Turning on a 22.2 mm handlebar that ends at Z = 144.5, this tube carries a twist throttle's grip and signal magnet. In mm, Z outboard, it is trapped between a plate at Z = 2.4 and a housing wall at Z = 19 (28.6 hole) with a loose 1 mm washer of 28 bore, and holds a 26 × 8 bush of 22.5 bore at its inner end, an 80° arc magnet (mean radius 22, 4 wide, 1.5 thick) facing inboard at Z = 7.6, and a 1.5 spring leg, bent to 2.45 inside radius round a point at radius 21.2 and 46° from the magnet's middle toward shut; the coil's bore shrinks to 32.3. After 70° it meets stops 178° apart at radius 22 to 25.5, up to Z = 10.8, with 10 N m; the rubber grip's bore tapers from 26.6 at Z = 24.5 to 24.8 at Z = 148, riders lean 300 N on it, and 40,000 a year are made.

PA6-GF30 is stiff enough for a thin wall and can be injection moulded to size on one core. The core needs draft, so the bore runs on the bar only at a 7 mm land of 22.5 mm at the far end. From there it widens by 0.55° a side toward the bush. An 8 mm vent in the end wall is where the core pilots.

The sleeve's wall is 1.25 to 1.5 mm. At 10 N m its shear is T/2At = 10,000 / (2 × 529 × 1.25) = 7.6 MPa. Its outside is 0.6 mm larger than the grip's bore, and four 0.3 mm splines bite into the rubber.

The hub, 15.3 mm long, leaves 0.3 mm of float with the washer. Its 3.2 mm flange widens into a 108° sector, which is the stops' 178° less the travel. The sector holds the magnet in a pocket, and 3.5 mm radii ease its roots. A 4.9 mm wide lug fills the spring's bend.

The part in FreeCAD (millimetres):

```python
"""Throttle tube."""

import FreeCAD as App
import Part
from FreeCAD import Vector
from math import cos, hypot, radians, sin, tan

BAR_D = 22.2  # the standard 7/8 inch handlebar
FACE_Z = 22
WALL = 3
PLATE_T = 2.4
STOP_R = 25.5
NECK_D = 27.6
BORE_D, LAND_L, BORE_DRAFT = BAR_D + 0.3, 7, 0.55  # a land at the far end and a bush in the hub run dry on the 22.2 handlebar
BUSH_D = 26
BUSH_L = 8
BUSH_PLAY = 0.15
BUSH_SUNK = 0.3
SLEEVE_D, TUBE_Z, END_T, VENT_D = (27.2, 25.4), 148, 1.5, 8  # the bar's end is set 2 mm short of the end wall
SPLINE_H, SPLINE_Z = 0.3, 70
HUB_D = 31
END_PLAY = 0.3
FLANGE_Z, FLANGE_T, FLANGE_R, SECTOR_ARC, SECTOR_ROOT = 7.6, 3.2, 18.5, 108, 3.5
MAGNET_R, MAGNET_W, MAGNET_T, MAGNET_ARC = 22, 4, 1.5, 80
WASHER_T = 1
WIRE_D = 1.5
COIL_R = 18
LEG_BEND = 3.2
LUG_ANGLE = 134
LUG_H = 4
GRIP_Z = 24.5
END_WALL_Z, HUB_Z, FLANGE_BACK = FACE_Z - WALL, PLATE_T + END_PLAY / 2, FLANGE_Z + FLANGE_T
SHOULDER_Z = END_WALL_Z - WASHER_T - END_PLAY / 2
Z_AXIS = Vector(0, 0, 1)


def lean(length, angle):
    return length * tan(radians(angle))


def turned(profile):
    points = [Vector(r, 0, z) for r, z in profile]
    return Part.Face(Part.makePolygon(points + points[:1])).revolve(Vector(), Z_AXIS, 360)


def sector(inner, outer, middle, angle):
    def at(radius, turn):
        a = radians(middle + turn)
        return Vector(radius * cos(a), radius * sin(a), FLANGE_Z)

    half = angle / 2
    return Part.Face(Part.Wire([
        Part.makeLine(at(inner, -half), at(outer, -half)),
        Part.Arc(at(outer, -half), at(outer, 0), at(outer, half)).toShape(),
        Part.makeLine(at(outer, half), at(inner, half)),
        Part.Arc(at(inner, half), at(inner, 0), at(inner, -half)).toShape(),
    ]))


def lug_outline(z, inset):
    """What stands in the knee of a spring's leg and takes its push."""
    r = 1.2 - inset
    x, y = 3.8 / 2 - 1.2, LEG_BEND - WIRE_D / 2 - 1.2
    middle = Vector(COIL_R + 1.6 + 3.8 / 2, 0, z)
    corners = [
        Part.makeCircle(r, middle + Vector(dx, dy, 0), Z_AXIS, start, start + 90)
        for dx, dy, start in ((x, y, 0), (-x, y, 90), (-x, -y, 180), (x, -y, 270))
    ]
    edges = []
    for corner, following in zip(corners, corners[1:] + corners[:1]):
        edges += [corner, Part.makeLine(corner.Vertexes[-1].Point, following.Vertexes[0].Point)]
    return Part.Wire(edges)


def tube_core():
    # The bore, moulded to size: its draft is the relief between land and bush, and its pilot leaves a vent in the end wall
    bore, seat, vent = BORE_D / 2, (BUSH_D + BUSH_PLAY) / 2, VENT_D / 2
    floor, end = HUB_Z + BUSH_SUNK + BUSH_L, TUBE_Z - END_T
    core = turned([(0, HUB_Z), (seat + 0.08, HUB_Z), (seat, floor), (bore + lean(end - LAND_L - floor, BORE_DRAFT), floor),
                   (bore, end - LAND_L), (bore, end), (vent, end), (vent - 0.1, TUBE_Z), (0, TUBE_Z)])
    rim = [
        e for e in core.Edges
        if isinstance(e.Curve, Part.Circle)
        and abs(e.Curve.Center.z - end) < 0.01 and abs(e.Curve.Radius - bore) < 0.01
    ]
    return core.makeFillet(0.5, rim)


# The sector that carries the magnet and meets the stops points to -X, as at half throttle
hub, neck, (root, tip) = HUB_D / 2, NECK_D / 2, (d / 2 for d in SLEEVE_D)
flange = Part.makeCylinder(FLANGE_R, FLANGE_T, Vector(0, 0, FLANGE_Z))
flange = flange.fuse(sector(hub, STOP_R, 180, SECTOR_ARC).extrude(Vector(0, 0, FLANGE_T))).removeSplitter()
roots = [
    e for e in flange.Edges
    if e.BoundBox.ZLength > FLANGE_T / 2
    and e.CenterOfMass.x < 0 and hypot(e.CenterOfMass.x, e.CenterOfMass.y) < STOP_R - 1
]
flange = flange.makeFillet(SECTOR_ROOT, roots)
lug = Part.makeLoft(
    [lug_outline(FLANGE_BACK, 0), lug_outline(FLANGE_BACK + LUG_H, lean(LUG_H, 0.5))], True, True
).rotated(Vector(), Z_AXIS, LUG_ANGLE)
magnet = (
    sector(MAGNET_R - MAGNET_W / 2, MAGNET_R + MAGNET_W / 2, 180, MAGNET_ARC)
    .makeOffset2D(0.2)
    .extrude(Vector(0, 0, MAGNET_T))
)
sleeve = turned([(0, HUB_Z), (hub - 0.1, HUB_Z), (hub, FLANGE_Z), (hub, FLANGE_BACK), (hub - 0.1, SHOULDER_Z), (neck, SHOULDER_Z),
                 (neck - 0.1, GRIP_Z), (root, GRIP_Z), (tip, TUBE_Z - 1), (tip - 0.4, TUBE_Z), (0, TUBE_Z)])
tube = flange.fuse(lug).cut(magnet).fuse(sleeve).removeSplitter()
hub_edges = [e for e in tube.Edges if isinstance(e.Curve, Part.Circle) and abs(e.Curve.Radius - hub) < 0.01]
tube = tube.makeFillet(0.8, hub_edges)

sections = []
for z in (SPLINE_Z, TUBE_Z - 3):  # splines that bite into the grip
    r = root + (tip - root) * (z - GRIP_Z) / (TUBE_Z - GRIP_Z)
    sections.append(Part.makePolygon([
        Vector(r + SPLINE_H, 0, z), Vector(r - SPLINE_H, 1.2, z), Vector(r - SPLINE_H, -1.2, z), Vector(r + SPLINE_H, 0, z)
    ]))
spline = Part.makeLoft(sections, True)
for angle in (0, 90, 180, 270):
    tube = tube.fuse(spline.rotated(Vector(), Z_AXIS, angle))

result = tube.cut(tube_core()).removeSplitter()
Part.show(result)
```
